The rear axle of an outdoor robot rocks ±5° on a lengthwise tube. One of these holds the bearing at each end of the tube; 200 a year.

Datum: the tube's axis, at the bearing's face toward the axle.

- Bearing: 6205, 52 mm outside and 15 mm wide. It must not move outward, away from the axle.
- A 32 mm washer clamps the inner ring from outside and turns with it.
- The frame's flat seat lies 41 mm below the axis. It has two M8 threads, 39 mm to each side and 10 mm outward from the datum face.
- The axle's flank is 14 mm inward from the datum face and must stay clear.
- Worst load: 5.4 kN upward, when a kerb hits one wheel at the end of the rock.
- Both bearings must line up once bolted down. Road splash.

Alignment decides the process. I mill the block from 6061-T6 and cut foot, outline and bearing seat in one set-up, so that the 41 mm height does not depend on re-clamping. Sideways the 9 mm screw holes leave each block 0.5 mm of play each way, so the screws are tightened last, with the tube through both bearings.

The seat is 51.985 mm for a light press and 15 mm deep. Behind it a 5 mm shoulder with a 44 mm bore stops the outer ring from moving outward, and the 32 mm washer turns freely inside that bore.

The body is 20 mm thick, which puts the screws on its centre line. It is 62 mm wide, so 5 mm of wall surrounds the bearing. Under 5.4 kN each side of the arch carries 2,700 / (5 × 15 + 9 × 5) = 23 MPa in tension.

The foot is 98 mm long and 15 mm high. Its screws go in from above, and their 13 mm heads clear the body's side by 1.5 mm. They would not clear a plain corner at its root: a 6 mm cutter leaves a 3 mm radius there, and the head's edge would stand on it, 0.4 mm above the foot. So each corner has a relief: the same cutter runs 3 mm into the body along the top of the foot, which still leaves 9.6 mm of wall to the bearing there, and the heads lie flat.

CAD program (build123d, mm):

```python
"""Pillow block. The origin is the brief's datum; y points up and z toward the axle."""

from build123d import *

CLEAR = {3: 3.4, 4: 4.5, 5: 5.5, 6: 6.6, 8: 9, 10: 11}
REAR_SEAT_Z = 241
PIVOT_Z = 282
BEARINGS = {"6003": (17, 35, 10, 22.8), "6004": (20, 42, 12, 27), "6205": (25, 52, 15, 33.6)}  # all with two rubber seals
TAPER_D = 47
PILLOW_T, PILLOW_W, PILLOW_BASE, PILLOW_BOLT_Y, PILLOW_RELIEF = 20, 62, (98, 15), 39, 44
PILLOW_CUTTER = 6  # mills the outline
SEATS = {size: row[1] - 0.015 for size, row in BEARINGS.items()} | {"32005": TAPER_D - 0.03}  # N7 for outer rings with one shoulder, P7 for a tapered roller bearing that this block does not use
TOP = (Align.CENTER, Align.CENTER, Align.MAX)
SIDES = (1, -1)


def facing(point, normal):
    """A place whose z points out of a face."""
    return Plane(origin=point, z_dir=normal).location


def drilled(d, depth):
    Cylinder(d / 2, depth, align=TOP, mode=Mode.SUBTRACT)


def pillow_outline():
    height = PIVOT_Z - REAR_SEAT_Z
    with BuildSketch() as shape:
        Circle(PILLOW_W / 2)
        Rectangle(PILLOW_W, height, align=(Align.CENTER, Align.MAX))
        with Locations((0, -height)):
            Rectangle(*PILLOW_BASE, align=(Align.CENTER, Align.MIN))
        with Locations(*[(hand * PILLOW_W / 2, PILLOW_BASE[1] - height + PILLOW_CUTTER / 2) for hand in SIDES]):  # the cutter runs into the body, so that the screw heads lie flat
            Circle(PILLOW_CUTTER / 2, mode=Mode.SUBTRACT)
    return shape.sketch


PILLOW_EAR = PILLOW_BASE[1] - (PIVOT_Z - REAR_SEAT_Z)

bore, width = SEATS["6205"], BEARINGS["6205"][2]
with BuildPart() as block:
    extrude(pillow_outline(), amount=-PILLOW_T)
    drilled(bore, width)
    drilled(PILLOW_RELIEF, PILLOW_T)
    Cone(bore / 2, bore / 2 + 0.6, 0.6, align=TOP, mode=Mode.SUBTRACT)
    with Locations(*[facing((hand * PILLOW_BOLT_Y, PILLOW_EAR, -PILLOW_T / 2), (0, 1, 0)) for hand in SIDES]):
        drilled(CLEAR[8], PILLOW_BASE[1])

result = block.part
```
